- Centres a small ball bearing in an encoder's circuit board, so that the tube in the bearing runs true to the board's sensor chips.
- Datum: the board's upper face, z up.
- Board: 1.6 mm thick, bore 26 mm, bare laminate that can't take a press fit.
- Bearing: 18 mm outside, 4 mm wide, centred on the middle of the board's thickness (z = -2.8 to 1.2).
- Magnet rings, 44 mm across, turn above and below, from z = 2 up and from z = -3.6 down. A narrow nose on the upper one rests on the bearing's inner ring.
- Load: a few newtons from the wires in the tube; it turns slowly.
- Six in each arm: 3,000 a year.

Two seats must run true to each other: 18 mm inside for the bearing and 26 mm outside for the board. Turning both in one set-up from 6061 bar, then parting off, does that cheaply at 3,000 a year. A moulded ring could shrink out of round.

Laminate won't stand a press fit, so both joints are glued. The bore has 0.03 mm of play on the bearing and the outside 0.05 in the board, a thin film that still centres.

A flange, 29 mm across and 1.2 thick, rests on the board's upper face and sets the height. The holder is 4 mm high, as wide as the bearing, so nothing stands out beyond it. That leaves 0.8 mm to each magnet ring. Small chamfers at the lower end lead the holder into the board and the bearing into the holder.

The part in OpenSCAD (millimetres):

```openscad
// Bearing holder.
// Centres the tube, with its magnet ring, in the encoder's board. Here z = 0 is the holder's lower end, 2.8 below the board's upper face.

$fn = 96;

SLIP = 0.03;
BOND = 0.05;
READER_BORE = 26;
TUBE_BEARING_D = 18;
TUBE_BEARING_W = 4;
PCB = 1.6;

HOLDER_STEP = (TUBE_BEARING_W + PCB) / 2;
CHAMFER = 0.3;
EPS = 0.01;

module bearing_holder() {
    bore_r = (TUBE_BEARING_D + SLIP) / 2;
    body_r = (READER_BORE - BOND) / 2;
    flange_r = READER_BORE / 2 + 1.5;

    difference() {
        union() {
            cylinder(r1 = body_r - CHAMFER, r2 = body_r, h = CHAMFER);
            translate([0, 0, CHAMFER])
                cylinder(r = body_r, h = TUBE_BEARING_W - CHAMFER - EPS);
            translate([0, 0, HOLDER_STEP])
                cylinder(r = flange_r, h = TUBE_BEARING_W - HOLDER_STEP);
        }
        translate([0, 0, -EPS])
            cylinder(r = bore_r, h = TUBE_BEARING_W + 2 * EPS);
        // The chamfer at the bore's lower end
        translate([0, 0, -EPS])
            cylinder(r1 = bore_r + CHAMFER + EPS, r2 = bore_r - EPS, h = CHAMFER + 2 * EPS);
    }
}

bearing_holder();
```
